The coil that releases a servo motor's holding brake is wound on this bobbin, then potted into an iron magnet body.

What it has to fit and do:
- Ring-shaped pocket: 16 mm inside, 25.2 mm outside, 20 mm deep, open at one end
- Slot through the pocket's outer wall, 4.4 mm wide and as long as the pocket is deep: the coil's leads leave through it, from between the flanges
- Nothing may stand above the pocket's open end, where the armature closes
- Coil: 1,780 turns of 0.16 mm enamelled wire, up to 24.6 mm across
- 24 V, 5.6 W, on for as long as the motor runs, in 40 °C surroundings
- Insulates the wire from the inner pole and from both ends
- 20,000 a year

Copper needs the room, so the plastic is thin. The wire's bare section is 1,780 × 0.0201 = 36 mm². Walls of about 0.8 mm leave some 58 mm² for it, a fill of 62%, which calls for neat winding.

Glass-filled PBT moulds at this thickness and stands the coil's steady heat. A core pin forms the bore with 0.5° draft, and two slides form the space between the flanges. The tube is therefore 0.97 mm thick at one end and 0.8 mm at the other. The flanges' inner faces lean by 1° so that the slides draw cleanly.

The bore starts at 16.1 mm, 0.05 mm clear of the pole all round. The flanges are 24.9 mm across, 0.15 mm clear of the pocket and just larger than the coil, which they protect as it goes in. At 19.4 mm long, the bobbin ends 0.6 mm below the pole face.

The part in build123d (millimetres):

```python
"""Brake bobbin."""

from math import radians, tan
from build123d import *

DRAFT = 1  # mouldings
BOBBIN_D, BOBBIN_BORE, BOBBIN_L, BOBBIN_T = 24.9, 16.1, 19.4, 0.8


def lean(height, angle=DRAFT):
    """What a drafted wall gives way over its height."""
    return height * tan(radians(angle))


def section(*points):
    """Half of a turned section, from (radius, z) points; a third number rounds that corner."""
    with BuildSketch(Plane.XZ) as half:
        Polygon(*[point[:2] for point in points], align=None)
        for r, z, corner in (point for point in points if len(point) == 3):
            fillet(half.vertices().sort_by_distance((r, z))[0], corner)
    return half.sketch


def bobbin_section():
    """Tube and flanges, as (radius, z); the bore and the flanges' inner faces are drafted."""
    bore, rim, tube = BOBBIN_BORE / 2, BOBBIN_D / 2, BOBBIN_BORE / 2 + BOBBIN_T + lean(BOBBIN_L, DRAFT / 2)
    root = BOBBIN_T + lean(rim - tube)
    return [(bore, 0), (rim, 0), (rim, BOBBIN_T), (tube, root), (tube, BOBBIN_L - root), (rim, BOBBIN_L - BOBBIN_T), (rim, BOBBIN_L),
            (bore + lean(BOBBIN_L, DRAFT / 2), BOBBIN_L)]


with BuildPart() as bobbin:
    revolve(section(*bobbin_section()), Axis.Z)

result = bobbin.part
```
